- This collar carries the tip ejector's push from a rod in a pipette's handle to two yokes on its swivelling lower part, at any swivel angle.
- Heights count from the plane of the yokes' tops. Each yoke has a lip 14.4 mm wide that reaches 11 mm from the swivel axis.
- The 3 mm rod, 2.4 mm at its end, runs 16.5 mm behind that axis. Its end rests at height 13.5 mm and must slip off when the parts are separated.
- Inside is a coupling nut, 20.2 mm across at height 3.6 mm and 22.4 mm at 16.9 mm. Fingers must reach it from the front.
- The collar passes down over a neck 19.1 mm across.
- The grip starts at height 17.1 mm. A slot in it, 6.2 mm wide, surrounds the rod.
- Travel is 10 mm down, with up to 60 N on the rod.
- Wiped with 70% ethanol; steam at 121 °C.
- 5,000 a year.

The push arrives 16.5 mm off the axis but must reach the yokes at any angle round it, so the part is a funnel on a closed ring. The ring's underside, from 9.7 to 11.1 mm radius and at the back from 10 to 11.4 mm, meets the yokes' lips wherever they stand.

It is injection moulded in PP, which stands the steam and ethanol. The rod's chamfered end presses on a 2.4 mm circle: 60 N / 4.5 mm² = 13 MPa, below PP's yield of about 30 MPa.

- **Post:** it grows from the sloping back wall, which leads the force down to the ring. With the lips turned sideways, the rod pushes about 9.3 mm outside their support, a moment of 60 × 9.3 = 560 N mm. The 10.5 mm deep socket holds the collar on the rod against it.
- **Socket:** 3.1 mm at its floor and wider at its mouth, so it slips off the rod and off the mould's core.
- **Funnel:** its 1.4 mm wall widens upward, so it clears the nut, which widens too.
- **Front:** scooped down to less than 8 mm high, which bares the nut for the fingers.

CAD program (build123d, mm):

```python
"""Ejector collar."""

from functools import cache
from math import radians, tan
from build123d import *

DRAFT = 0.6
PLAY = 0.1
LEAN = tan(radians(DRAFT))
ON_FLOOR = (Align.CENTER, Align.CENTER, Align.MIN)
GRIP_Z = 119.5
EJECT_X, EJECT_ROD_D, POST_D = -16.5, 3, 5.6
COLLAR_Z = 102.4
COLLAR_H = GRIP_Z - COLLAR_Z
COLLAR = [(0, 11.1, -11.4), (3.5, 11.75, -13.1), (8.5, 12.5, -16.8), (13.5, 12.7, -20), (COLLAR_H, 12.8, -21.4)]  # height, radius, x of the back
COLLAR_EDGE = [(-8.5, COLLAR_H), (-7.3, 13.3), (-4.4, 11), (1.5, 9.2), (13, 7.6)]
COLLAR_WALL, POST_H, POST_SOCKET = 1.4, 24, 10.5


def arch(centre, reach, half, full=0.0, lean=0.0):
    """Half an oval from +Y to -Y that reaches out from centre; full 0 is an ellipse, 1 nearly square."""
    near, wide = 0.63 + 0.37 * full, 0.52 + 0.58 * full
    side = [(0, half), (near, half - lean * near * Vector(reach).length), (1.6 - near / 2, wide * half)]
    return Edge.make_bezier(*(Vector(centre) + Vector(reach) * k + Vector(0, y, 0) for k, y in side + [(k, -y) for k, y in side[::-1]]))


@cache
def collar_body(inset=0.0):
    """The collar's funnel; with inset, the room in it."""
    wires = []
    for k, (h, r, back) in enumerate(COLLAR):
        h += inset / 10 * ((k == len(COLLAR) - 1) - (k == 0))
        wires.append(Wire([arch((0, 0, h), (r - inset, 0, 0), r - inset), arch((0, 0, h), (back + inset * (1.2 if k else 1), 0, 0), r - inset)]))
    return Solid.make_loft(wires)


def over_collar_edge(drop=0.0):
    """What is scooped from the collar to bare the coupling nut."""
    with BuildPart() as part:
        with BuildSketch(Plane.XZ.shift_origin((-drop, 0, -drop))):
            with BuildLine():
                Spline(*COLLAR_EDGE)
                Polyline(COLLAR_EDGE[-1], (40, COLLAR_EDGE[-1][1]), (40, 50), (COLLAR_EDGE[0][0], 50), COLLAR_EDGE[0])
            make_face()
        extrude(amount=40, both=True)
    return part.part


@cache
def make_ejector_collar():
    with BuildPart() as post:
        with BuildSketch(Plane.XY.offset(COLLAR_H)), Locations((EJECT_X - 4, 0)):
            SlotCenterToCenter(8, POST_D)
        extrude(amount=-COLLAR_H + 3, taper=-DRAFT)
    with BuildPart() as part:
        add(collar_body())
        add(collar_body(COLLAR_WALL) - post.part, mode=Mode.SUBTRACT)
        add(over_collar_edge(), mode=Mode.SUBTRACT)
        with Locations((EJECT_X, 0, COLLAR_H)):
            Cone(POST_D / 2 - 0.05, POST_D / 2 - 0.15, POST_H - COLLAR_H, align=ON_FLOOR)
        with Locations((EJECT_X, 0, POST_H - POST_SOCKET)):  # it slips off the rod when the pipette's lower part is taken off
            Cone(EJECT_ROD_D / 2 + PLAY / 2, EJECT_ROD_D / 2 + PLAY / 2 + POST_SOCKET * LEAN, POST_SOCKET, align=ON_FLOOR, mode=Mode.SUBTRACT)
    return part.part


result = make_ejector_collar()
```
